We need a folding propeller blade for a heavy spraying drone, two to a rotor, turning clockwise seen from above.

- The blade pivots on an 8 mm shoulder screw, 42 mm from the shaft. A bronze bush, 11 mm outside and 11.9 mm long, is pressed into the root.
- The root sits between two nylon washers, 24 mm across and 2 mm thick, in a gap of 16 mm.
- It swings 93 degrees either way to stow, against posts on the hub.
- Neighbouring shafts are 974 mm apart, and the tips need clear air between them.
- Top speed is 3,900 rpm, with 95 N of lift per blade.
- Grit, spray and sun.
- Our press takes parts up to 500 mm long.
- 1,800 a year.

Spin and lift both load the root. A blade of about 90 g with its centre some 195 mm from the shaft pulls with 0.09 x 0.195 x 408² = 2.9 kN. I mould it in glass-filled nylon, which gives twist and camber straight from the tool at this volume.

The tip is 415 mm from the pivot, so the disc is 914 mm across and neighbours pass with 60 mm between them. The chord is widest, 68 mm, at 125 mm from the pivot. Pitch falls from 18 degrees inboard to 6.5 at the tip, which meets the air faster.

The root is 30 mm wide and 12 mm thick, and fades into the blade without a step. Solid, it would sink and hold voids, so grooves from below core it into ribs that run along the pull. Beside the bush about 180 mm² remains, a mean of 16 MPa. Lift bends the root as well: 95 N about 0.28 m out from the pivot is 27 N m, which alone would put about 75 MPa on the underside. The spin pulls the blade straight and takes most of that, but the rest adds to the 16 MPa. The stress peaks higher still at the hole, so a spin test in open air, at 3,900 rpm and full lift, has to confirm it. The hole is 10.96 mm for the press fit.

The model, in CadQuery:

```python
"""Blade CW."""

import math
import cadquery as cq

DRAFT = 1
ROOT_D = 30
ROOT_T = 12
NECK_L = 16
BLADE = [(7, 11, -11, 0, 9), (24, 14.5, -15, 2, 9), (50, 17, -22, 14, 6.1), (90, 21, -37, 18, 5.2), (125, 23, -42, 16, 4.8),
         (180, 23, -35, 13, 4.3), (250, 22, -25, 10, 3.7), (320, 19, -20, 8, 3), (380, 15, -15, 7, 2.4), (415, 9, -9, 6.5, 1.8)]
BLADE_EDGE, CAMBER, ROOT_RUN_OUT = 0.8, 0.03, (40, 22, 2)  # where the root has faded into the blade, its width and thickness there
BLADE_BUSH = (8.03, 11, ROOT_T - 0.1)
CORING_R, CORING_W, CORING_END, CORING_FLOOR = 10, 2.8, (60, 6.6), (2.5, -0.3)  # grooves under the root


def tan(angle):
    return math.tan(math.radians(angle))


def aerofoil(span, lead, trail, pitch, thick, side):
    """The upper (side 1) or lower (-1) face of a blade section, or its camber line (0), from the leading edge back."""
    points = []
    for t in (0, 0.04, 0.14, 0.3, 0.5, 0.75, 1):
        y = lead + (trail - lead) * t
        middle = y * tan(pitch) + 4 * t * (1 - t) * CAMBER * (lead - trail) * min(pitch / 6, 1)
        points.append(cq.Vector(span, y, middle + side * (BLADE_EDGE + (thick - BLADE_EDGE) * 2.6 * math.sqrt(t) * (1 - t)) / 2))
    return points


def blade_cores():
    """A horseshoe and a middle groove core the root out from below, into ribs that run along the pull."""
    (end, spread), under = CORING_END, -ROOT_T / 2 - 1
    r_out, r_in = CORING_R + CORING_W / 2, CORING_R - CORING_W / 2
    tip_out, tip_in = spread + CORING_W / 2, spread - CORING_W / 2
    cores = (
        cq.Workplane("XY", origin=(0, 0, under))
        .moveTo(0, r_out)
        .threePointArc((-r_out, 0), (0, -r_out))
        .lineTo(end, -tip_out)
        .lineTo(end, -tip_in)
        .lineTo(0, -r_in)
        .threePointArc((-r_in, 0), (0, r_in))
        .lineTo(end, tip_in)
        .lineTo(end, tip_out)
        .close()
        .polyline([(CORING_R - 1.5, -1.3 * CORING_W), (end, -0.5 * CORING_W), (end, 0.5 * CORING_W), (CORING_R - 1.5, 1.3 * CORING_W)])
        .close()
        .extrude(CORING_FLOOR[0] - under, taper=DRAFT)
    )
    roof = [(NECK_L - 2, CORING_FLOOR[0] + 0.1), (end - 13, CORING_FLOOR[1]), (end + 1, -ROOT_T / 3), (end + 1, ROOT_T), (NECK_L - 2, ROOT_T)]
    return cores.cut(cq.Workplane("XZ").polyline(roof).close().extrude(ROOT_D, both=True))


def make_blade_ccw():
    sections = []
    for station in BLADE:
        top, under = aerofoil(*station, 1), aerofoil(*station, -1)
        sections.append(cq.Wire.assembleEdges([
            cq.Edge.makeSpline(top),
            cq.Edge.makeLine(top[-1], under[-1]),
            cq.Edge.makeSpline(under[::-1]),
            cq.Edge.makeLine(under[0], top[0]),
        ]))

    end, width, thickness = ROOT_RUN_OUT
    root = (
        cq.Workplane("XY")
        .moveTo(0, ROOT_D / 2)
        .threePointArc((-ROOT_D / 2, 0), (0, -ROOT_D / 2))
        .lineTo(NECK_L, -ROOT_D / 2)
        .lineTo(end, -width / 2)
        .lineTo(end, width / 2)
        .lineTo(NECK_L, ROOT_D / 2)
        .close()
        .extrude(ROOT_T, both=True, taper=DRAFT)
    )
    half = [(-ROOT_D, ROOT_T / 2), (NECK_L - 2, ROOT_T / 2), (end + 1, thickness / 2)]
    side = [(x, -z) for x, z in half] + half[::-1]
    bore = cq.Workplane("XY", origin=(0, 0, -ROOT_T / 2)).circle((BLADE_BUSH[1] - 0.04) / 2).extrude(ROOT_T)
    return (
        root.intersect(cq.Workplane("XZ").polyline(side).close().extrude(ROOT_D, both=True))
        .union(cq.Workplane(obj=cq.Solid.makeLoft(sections)))
        .cut(blade_cores())
        .cut(bore)
    )


result = make_blade_ccw().mirror("XZ")
```
